We need a bracket on the left flank of a gantry's vertical arm. When the arm reaches the top of its stroke, the bracket runs up against a rubber cone on the carriage.

The cone points down. It is 32 mm across at its base and 42 mm long, and its axis stands 57 mm out from the arm's flank. Along the flank, the bracket's centre line will be 3 mm to one side of that axis. The contact face must be flat and square to the travel.

The flank is an aluminium wall, 8 mm thick, which can be tapped below the contact face. Grooves 6 mm wide and 1.5 mm deep run along it in the direction of travel, one every 12 mm; one of them lies under the bracket's centre line. If the drive keeps pushing at peak force, about 4.3 kN bears on the bracket through the cone. On its way the bracket passes a wiper on the carriage, which comes within 36 mm of the bracket's centre line. Nothing else limits its size. Indoors; 120 pieces a year.

A shelf with a rib under it is the light way to carry a load 57 mm off a wall. It is milled from solid 6061-T6 in three set-ups, since 120 a year don't justify a casting tool.

The platform is 56 mm wide, 10 mm thick and 72 mm long, so it runs 15 mm past the cone's axis. Its outer corners are rounded. Reaching 28 mm to each side, it passes the wiper with 8 mm to spare. A 12 mm rib in the middle tapers from the full 70 mm height at the base. At the base's face, 4.3 kN x 47 mm = 202 Nm gives only about 15 MPa. A 6 mm fillet eases the inner corner.

The load pulls the base's upper end off the wall. Four M6 screws sit 28 and 58 mm below the contact face, and the upper pair takes about 2.7 kN each, which 8 mm of aluminium thread can hold. The screws stand 18 mm to each side of the centre line, midway between grooves, where the wall has its full thickness. The part is anodised.

CAD program (FreeCAD, mm):

```python
"""Ram stop, drawn upside down: the contact face is z = 0 and +z points down the arm. The flank is y = 0, and the platform reaches toward -y."""

import math
import FreeCAD as App
import Part
from FreeCAD import Vector

CLEARANCE = {3: 3.4, 4: 4.5, 5: 5.5, 6: 6.6, 8: 9, 10: 11, 12: 13.5, 20: 22}


def both(a):
    return (-a, a)


BRACKET_W, BRACKET_H, BRACKET_BASE, BRACKET_RIB, PLATFORM_T = 56, 70, 10, 12, 10
BRACKET_FILLET = 6
BRACKET_SCREWS = [Vector(x, -BRACKET_BASE, z) for x in both(18) for z in (28, 58)]
RAM_STOP_L = 72


def make_ribbed_bracket(length):
    # base and platform in one profile, with the fillet between them
    x, r = -BRACKET_W / 2, BRACKET_FILLET
    arc_start = Vector(x, -BRACKET_BASE, PLATFORM_T + r)
    arc_mid = Vector(x, -BRACKET_BASE - r + r * math.sqrt(0.5), PLATFORM_T + r - r * math.sqrt(0.5))
    arc_end = Vector(x, -BRACKET_BASE - r, PLATFORM_T)
    lines = Part.makePolygon([
        arc_end,
        Vector(x, -length, PLATFORM_T),
        Vector(x, -length, 0),
        Vector(x, 0, 0),
        Vector(x, 0, BRACKET_H),
        Vector(x, -BRACKET_BASE, BRACKET_H),
        arc_start,
    ])
    arc = Part.Arc(arc_start, arc_mid, arc_end).toShape()
    profile = Part.Face(Part.Wire(lines.Edges + [arc]))
    body = profile.extrude(Vector(BRACKET_W, 0, 0))

    # round the front corners of the platform
    corners = [e for e in body.Edges
               if abs(e.CenterOfMass.y + length) < 0.01
               and abs(abs(e.CenterOfMass.x) - BRACKET_W / 2) < 0.01]
    body = body.makeFillet(BRACKET_W / 2 - 6, corners)

    rib = [(-BRACKET_BASE, PLATFORM_T), (-BRACKET_BASE, BRACKET_H), (-BRACKET_BASE - 6, BRACKET_H), (-length, PLATFORM_T + 6), (-length, PLATFORM_T)]
    points = [Vector(-BRACKET_RIB / 2, y, z) for y, z in rib]
    web = Part.Face(Part.makePolygon(points + points[:1])).extrude(Vector(BRACKET_RIB, 0, 0))
    body = body.fuse(web).removeSplitter()

    for p in BRACKET_SCREWS:
        body = body.cut(Part.makeCylinder(CLEARANCE[6] / 2, BRACKET_BASE, p, Vector(0, 1, 0)))
    return body


result = make_ribbed_bracket(RAM_STOP_L)
Part.show(result)
```
